Each brush roller of our pool robot needs a wheel at both ends that joins tube, track and bearing. Zero is the tube's end face; plus is outward; mm.

- Tube: 50 outside, bored 41.4 for 24 deep. It has an 8 wide notch, 16 deep before its round end, and opposite that an 8 mm hole, 15 in.
- Brush: ends at -6.5.
- Track: from 3.5 to 30.5, 3 thick, inner teeth 2.4 high at 11 pitch, 19 to a turn.
- A ring with a 55 mm spigot, 8 long, is pressed into the outer end once the track is on.
- Bush: from 17.5 to 38.5; behind a 0.5 chamfer its bore tapers outward from 12.7 to 12.3; its housing is 21.4 across.
- Chassis: an 81 mm arch round the inner end.

The track pulls 180 N sideways at 17 and passes 3 N m at 42 rpm, in sandy water. The tube must flood and drain. Fitted without tools; 80,000 a year.

Acetal suits a part that is at once a toothed wheel, a wet journal and a snap. One moulding does all three.

The spigot is 41.1 mm, an easy fit in the bore. Alone it would let the track's pull cock the wheel, so four spokes tie it to the hub, and their edges stand out to 41.48 mm and crush into the tube. A key in the notch takes the torque; opposite it, an arm between two slits carries a barb for the hole.

A 78 mm flange guides the track's inner edge. The rim has 19 grooves and is 28 mm wide for the 27 mm track. It is hollow, so the bush's housing reaches inside it and the bearing sits close to the load.

The journal tapers with the bush's bore, from 12.4 mm at its shoulder to 12 mm, and is cored to about 6.6 mm. 180 N over 10.8 mm, on a section modulus of 172 mm³ at the shoulder, gives 11 MPa. Its end has a 1.5 mm lead-in. The corner at its shoulder has a 0.5 mm fillet, since this stress reverses there at every turn, and acetal is sensitive to notches. A sharp corner, about 0.1 mm as moulded, would treble the stress to some 33 MPa, above the 25 to 30 MPa that acetal bears over millions of turns; the fillet only doubles it, to about 22 MPa. The bush's chamfer leaves room for it, but for no larger one. Four 6 mm holes flood and drain the tube.

CAD program (build123d, mm):

```python
"""End wheel. z runs outward from the tube's end. Its spigot has a key, opposite that an arm with a barb, and spokes,
which hold the wheel square to the tube against the track's pull."""

import math
from build123d import *

DRAFT, LONG_DRAFT = 1.0, 0.6  # degrees, on short and on deep walls
SHUT_OFF = 4  # degrees, where the mould's halves shut on each other
CUT = Mode.SUBTRACT
TOOTH_PITCH, WHEEL_TEETH, PULLEY_TEETH = 11, 19, 16
WHEEL_R, PULLEY_R = (n * TOOTH_PITCH / math.tau for n in (WHEEL_TEETH, PULLEY_TEETH))
TRACK_W = 27
TRACK_T = 3
TOOTH_H = 2.4
RIM_W = TRACK_W + 1
JOURNAL_D = 12
BUSH_Y = 178
SHOULDER_Y = BUSH_Y - 0.8
JOURNAL_END_Y = BUSH_Y + 20
WEB = 3
WEB_R, TOOTH_FOOT_R = 1.4, 0.7  # fillets on the wheels' webs; that round the teeth clears the track's edge
JOURNAL_R = 0.5  # the fillet at the journal's shoulder; it clears the bush's chamfer
TUBE_D = 50
TUBE_END = 160.5
TUBE_BORE = 41.4
SPOKES, SPOKE_T, SPOKE_L, CRUSH_D = 4, 2.2, 21.5, TUBE_BORE + 0.08  # in each end wheel's spigot; their edges are tight in the tube
KEY_W, KEY_L, BARB_AT, BARB_HOLE = 8, 16, 15, 8  # from the tube's end
FLANGE_D, FLANGE_Y = 78, 154.5
SADDLE_PLAY = 1.5


def tan(degrees):
    return math.tan(math.radians(degrees))


def polar(radius, degrees):
    return radius * math.cos(math.radians(degrees)), radius * math.sin(math.radians(degrees))


def both(x, y):
    return [(x, y), (x, -y)]


def cones(spots, d, z0, z1, draft=DRAFT, on=Plane.XY):
    """Round bosses or cored holes, d across at z0 and narrowing by the draft toward z1."""
    high = abs(z1 - z0)
    bases = [Plane(on.from_local_coords((x, y, z0)), x_dir=on.x_dir, z_dir=on.z_dir * (z1 - z0)) for x, y in spots]
    return [Solid.make_cone(d / 2, d / 2 - high * tan(draft), high, base) if draft else Solid.make_cylinder(d / 2, high, base) for base in bases]


def slab(w, l, r, z0, z1, draft=DRAFT, at=(0, 0), on=Plane.XY):
    """A block with corner radius r, w by l at z0 and narrowing by the draft toward z1."""
    def outline(z, less):
        wire = Wire.make_rect(w - 2 * less, l - 2 * less)
        return on * Pos(*at, z) * (wire.fillet_2d(r - less, wire.vertices()) if r else wire)

    return Solid.make_loft([outline(z0, 0), outline(z1, abs(z1 - z0) * tan(draft))], ruled=True)


def turned(*points):
    """A solid of revolution about z, from its half section: (radius, z), or (radius, z, fillet) at a rounded corner."""
    section = Face(Wire.make_polygon([(r, 0, z) for r, z, *_ in points]))
    for r, z, rounding in (point for point in points if len(point) == 3):
        section = section.fillet_2d(rounding, section.vertices().sort_by_distance((r, 0, z))[:1])
    return Solid.revolve(section, 360, Axis.Z)


def blend(*outlines):
    """Straight walls from one polygon of (x, y, z) to the next."""
    return Solid.make_loft([Wire.make_polygon(points) for points in outlines], ruled=True)


def toothed_rim(pitch_r, teeth, z0, z1):
    """A rim for the track's teeth, with a groove on +x; it narrows toward z1."""
    r, less = pitch_r - TRACK_T / 2, (z1 - z0) * tan(LONG_DRAFT)
    floor = r - TOOTH_H - 0.2

    def groove(z, more):
        return [(floor - more, -1.6 - more, z), (r + 1, -3 - more, z), (r + 1, 3 + more, z), (floor - more, 1.6 + more, z)]

    with BuildPart() as rim:
        add(turned((floor - 2, z0), (r, z0), (r - less, z1), (floor - 2 + less, z1)))
        with PolarLocations(0, teeth):
            add(blend(groove(z0, 0), groove(z1, less)), mode=CUT)
    return rim.part


def rim_foot(wheel, inside):
    """The edges in which a toothed rim meets the web, inside it or round its teeth."""
    web = wheel.faces().filter_by(Plane.XY).filter_by_position(Axis.Z, WEB - 0.1, WEB + 0.1)
    dish, flange = web.sort_by(lambda face: face.bounding_box().max.X)
    return (dish.outer_wire() if inside else flange.inner_wires()[0]).edges()


BARB_Z = BARB_HOLE / 2 - 0.8 - BARB_AT


def barb_window():
    """The way of the steel that forms the barb's catching face; on the three sides where it shuts off it leans more."""
    inner, outer, half = 0.7 - TUBE_BORE / 2, -1.1 - TUBE_BORE / 2, 2.3
    wall, free = ((WEB - BARB_Z) * tan(draft) for draft in (LONG_DRAFT, SHUT_OFF))
    return blend(*([(a, -w, z), (b, -w, z), (b, w, z), (a, w, z)]
        for a, b, w, z in ((outer, inner, half, BARB_Z), (outer - free, inner + wall, half + free, WEB))))


def spigot_spoke():
    """Ties the slit spigot to the hub. Its edge stands proud of the spigot as a crush rib, without draft and behind a lead-in."""
    r, hub = CRUSH_D / 2, JOURNAL_D / 2
    disc = turned((hub, 0), (r, 0), (r, 2.5 - SPOKE_L), (r - 1.2, -SPOKE_L), (hub, -SPOKE_L))
    return disc & slab(TUBE_D, SPOKE_T, 0, 0, -SPOKE_L, LONG_DRAFT, at=(TUBE_D / 2, 0))


TRACK_FLANGE_SEAT = WHEEL_R - TRACK_T / 2 - TOOTH_H - 2.2 + RIM_W * tan(LONG_DRAFT) + 0.04

flange, spigot = FLANGE_D / 2, TUBE_BORE / 2 - 0.15
skirt, shoulder, end = FLANGE_Y - TUBE_END, SHOULDER_Y - TUBE_END, JOURNAL_END_Y - TUBE_END
r = JOURNAL_D / 2
with BuildPart() as wheel:
    add(turned(
        (5.4, -SPOKE_L), (7, -SPOKE_L), (7.3, 0, WEB_R),
        (spigot - 2.7, 0, WEB_R), (spigot - 2.4, -22), (spigot - 1, -22), (spigot - 0.4, -20), (spigot, 0, 1),
        (flange - 2.6, 0, WEB_R), (flange - 2.4, skirt), (flange - 1, skirt), (flange, skirt + 2), (flange + 0.08, WEB),
        (r + 2.26, WEB, WEB_R), (r + 2.1, shoulder), (r + 0.2, shoulder, JOURNAL_R), (r, end - SADDLE_PLAY), (r - SADDLE_PLAY, end), (0, end),
        (0, end - 3), (3, end - 3, WEB_R), (3.3, shoulder - 3), (4.8, shoulder - 5)))
    add(toothed_rim(WHEEL_R, WHEEL_TEETH, WEB, WEB + RIM_W))
    fillet(rim_foot(wheel.part, inside=True), WEB_R)
    fillet(rim_foot(wheel.part, inside=False), TOOTH_FOOT_R)
    with PolarLocations(0, SPOKES, 180 / SPOKES):
        add(spigot_spoke())
    roots = wheel.edges(Select.NEW).filter_by_position(Axis.Z, 0.1 - SPOKE_L, WEB)
    fillet([edge for edge in roots if math.hypot(edge.center().X, edge.center().Y) < spigot - 2], SPOKE_T / 2)
    add(slab(3.6, KEY_W - 0.2, 0, 0, 0.5 - KEY_L, LONG_DRAFT, at=(spigot + 1, 0)) - cones([(0, 0)], 2 * spigot - 2, 0, -20, 0))
    add(slab(6, 3, 0, -22, 0, LONG_DRAFT, at=(spigot - 2.4, 0)), mode=CUT)
    add([slab(8, 2, 0, -22, 0, LONG_DRAFT, at=at) for at in both(2.4 - spigot, 5)], mode=CUT)
    add(blend(*([(-x, -w, z), (1 - spigot, -w, z), (1 - spigot, w, z), (-x, w, z)]
        for x, w, z in ((spigot + 0.9, 2, BARB_Z), (spigot + 0.88, 1.98, BARB_Z - 1), (spigot - 0.5, 1.9, BARB_Z - 6)))))
    add(barb_window(), mode=CUT)
    add(cones([polar(13, 90 * k) for k in range(4)], 6, 0, WEB, 0), mode=CUT)  # the tube floods and drains here
    mouth, top = TRACK_FLANGE_SEAT + 0.75, WEB + RIM_W
    add(turned((mouth, top), (mouth - 1.2, top), (mouth - 1.2, top - 2)), mode=CUT)  # a lead-in for the ring that is pressed in
    with PolarLocations(17.7, 4, 2.5 * 360 / WHEEL_TEETH):
        add(slab(20.6, SPOKE_T, 0, WEB, shoulder - 2))
    fillet(wheel.edges(Select.NEW), SPOKE_T / 2)

result = wheel.part
```
